A magnetic sensor must be held 0.3 mm from a toothed ring 65 mm in diameter on a motor's shaft, and that gap has to be set at assembly. The bracket offers a flat face with two M4 threads 42 mm apart, square to the radius that passes midway between them 42 mm from the axis; the sensor's foot stands 4 mm above that face, is 26 mm wide and takes two M3 screws 18 mm apart on the same line. The ring's teeth start 5 mm above the face, a cover closes round everything at 58 mm from the axis, its gasket lies on the face from 57 mm outward, loads are slight, and 3,000 are needed yearly.

The 4 mm between face and foot can be one flat plate, so I laser cut it from S235 and plate it with zinc. Two M3 threads go right through, eight turns each, which is enough for a light sensor.

Adjustment comes from two slots of 6.5 x 4.5 mm, long in the radial direction. Round M4 screws they give 1.25 mm of travel each way, ample for setting a 0.3 mm gap.

The plate is 16 mm wide and 56 mm long. Its inner edge lies 34 mm from the axis, outside the ring's 32.5 mm, and stays outside at full travel. Corners of 4 mm radius hold its reach to about 56 mm, inside the cover and 1 mm short of its gasket. At the outer end of travel it reaches 57 mm and just touches the gasket, but there the sensor would stand 1.55 mm from the ring, far from its setting.

The model, in CadQuery:

```python
"""Sensor plate.

The origin is on the bracket's face, midway between its M4 threads and 42 mm from the motor's axis; X points away from that axis.
"""

import cadquery as cq

PLATE_SIZE = (16, 56, 4)
PLATE_SLOTS = 42
SENSOR_SCREWS = 18
PLATE_CORNER, PLATE_SLOT = 4, (6.5, 4.5)

result = (
    cq.Workplane("XY")
    .box(*PLATE_SIZE, centered=(True, True, False))
    .edges("|Z")
    .fillet(PLATE_CORNER)
    .faces(">Z")
    .workplane()
    .rarray(1, PLATE_SLOTS, 1, 2)  # slots set the sensor's gap
    .slot2D(*PLATE_SLOT)
    .cutThruAll()
    .faces(">Z")
    .workplane()
    .rarray(1, SENSOR_SCREWS, 1, 2)
    .hole(3)
)
```
